A 200 V servo motor has its power connections on one flat side, and this part shuts them in, to IP65. Origin: midway between two M3 threads at x ±14; y points away from the shaft, heights from the wall.

It seals on a 1 mm rubber gasket, squeezed to 0.75. The flat wall ends in a seam at y 16.3. Beyond it a recess gives room to y 20.5, x ±17.5, with its far corners rounded to a radius of 4.2.

Under it lie a window (x −14 to 8, y 5.5 to 14), an earth screw at (11.5, 10.8) with a lug 6 mm across, and a cable clamp 19 × 5.6 at (0, −6.2). Clamp and wires reach height 12.7.

A 7 mm cable leaves toward −y, its axis at height 7.25, in a rubber grommet with a round-topped neck 10.2 wide and 2.2 long. The robot arm leaves 25 mm above the wall. 20,000 a year.

Live parts at 200 V call for an insulating, flame-retardant cover, so it is moulded in PBT-GF30 V0, with walls of about 2 mm and draft inside and out.

Water decides the plan. An inner wall begins at y 14.5, so the gasket seals on the flat wall before the seam at 16.3. The cover's end runs on to 19.5, and a slot cores it out there.

The room is 12.5 mm deep. With the gasket that makes 13.25 mm above the wall, about 0.5 mm over clamp and wires. The whole cover stands 15.25 mm high.

The cable's opening is a round-topped slot, open at the rim and 0.3 mm a side wider there. The mould's core can form it without a slide, and the grommet drops in with its cable. At 9.6 mm it squeezes the neck by 0.3 mm a side.

Scallops let the screw heads sit 7 mm up, so the screws stay short and clamp close to the gasket.

The model, in CadQuery:

```python
"""Terminal cover, from its rim, which lies on the gasket 0.75 above the wall."""

import cadquery as cq

CORE_FILLET = 0.6
CLEAR = {2: 2.4, 2.5: 2.9, 3: 3.4, 4: 4.5}
BOX_W = 34
BOX_BELOW = 13
BOX_ABOVE = 19.5
BOX_H = 14.5
BOX_WALL = 2
BOX_ROOM_TOP, BOX_SLOT = 14.5, (25, 1.8)  # an inner wall seals on the flat wall, short of its seam
BOX_CORNERS, BOX_BEVEL, BOX_SCREWS, BOX_SEAT, SCALLOP_R = (2, 5.5), 1.5, 28, 7, 3.6
POWER_AXIS = 6.5
GROMMET_W = 9.6


def box_section():
    """The terminal cover's outline."""
    return (
        cq.Sketch()
        .push([(0, (BOX_ABOVE - BOX_BELOW) / 2)])
        .rect(BOX_W, BOX_ABOVE + BOX_BELOW)
        .reset()
        .vertices(">Y")
        .fillet(BOX_CORNERS[1])
        .reset()
        .vertices("<Y")
        .fillet(BOX_CORNERS[0])
        .reset()
    )


def box_room():
    height = BOX_ROOM_TOP + BOX_BELOW - BOX_WALL
    return (
        cq.Sketch()
        .push([(0, BOX_ROOM_TOP - height / 2)])
        .rect(BOX_W - 2 * BOX_WALL, height)
        .reset()
        .vertices()
        .fillet(1.2)
        .reset()
        .rarray(BOX_SCREWS + 4, 1, 2, 1)
        .slot(4, 2 * SCALLOP_R + 3, mode="s")
        .reset()
    )


def box_slot():
    """Cores out the terminal cover's upper end."""
    length, width = BOX_SLOT
    return (
        cq.Sketch()
        .push([(0, (BOX_ROOM_TOP + BOX_ABOVE) / 2)])
        .slot(length - width, width)
        .reset()
    )


def cored(section, depth, taper):
    """A drafted pocket with a rounded floor."""
    return (
        cq.Workplane("XY")
        .placeSketch(section)
        .extrude(depth, taper=taper)
        .faces(">Z")
        .edges()
        .fillet(CORE_FILLET)
    )


def grommet_section(plane):
    """A round-topped slot that widens toward the cover's rim, for draft."""
    r = GROMMET_W / 2
    return (
        plane.moveTo(-r, POWER_AXIS)
        .lineTo(-r - 0.3, 0)
        .lineTo(r + 0.3, 0)
        .lineTo(r, POWER_AXIS)
        .threePointArc((0, POWER_AXIS + r), (-r, POWER_AXIS))
        .close()
    )


cover = (
    cq.Workplane("XY")
    .placeSketch(box_section())
    .extrude(BOX_H, taper=1)
    .faces(">Z")
    .edges()
    .chamfer(BOX_BEVEL)
)

scallops = (
    cq.Workplane("XY", origin=(0, 0, BOX_SEAT))
    .rarray(BOX_SCREWS + 4, 1, 2, 1)
    .slot2D(4 + 2 * SCALLOP_R - 0.4, 2 * SCALLOP_R - 0.4)
    .extrude(BOX_H - BOX_SEAT, taper=-3.5)
)
cover = cover.cut(scallops)

for room in (box_room(), box_slot()):
    cover = cover.cut(cored(room, BOX_H - BOX_WALL, 1))

grommet = grommet_section(
    cq.Workplane("XZ").workplane(offset=BOX_BELOW - BOX_WALL - 1)
).extrude(BOX_WALL + 2)
cover = cover.cut(grommet)

screw_hole = cq.Solid.makeCone(CLEAR[3] / 2 + 0.1, CLEAR[3] / 2, BOX_SEAT)
screw_holes = (
    cq.Workplane("XY")
    .rarray(BOX_SCREWS, 1, 2, 1)
    .eachpoint(lambda loc: screw_hole.moved(loc))
)
cover = cover.cut(screw_holes)

result = cover
```
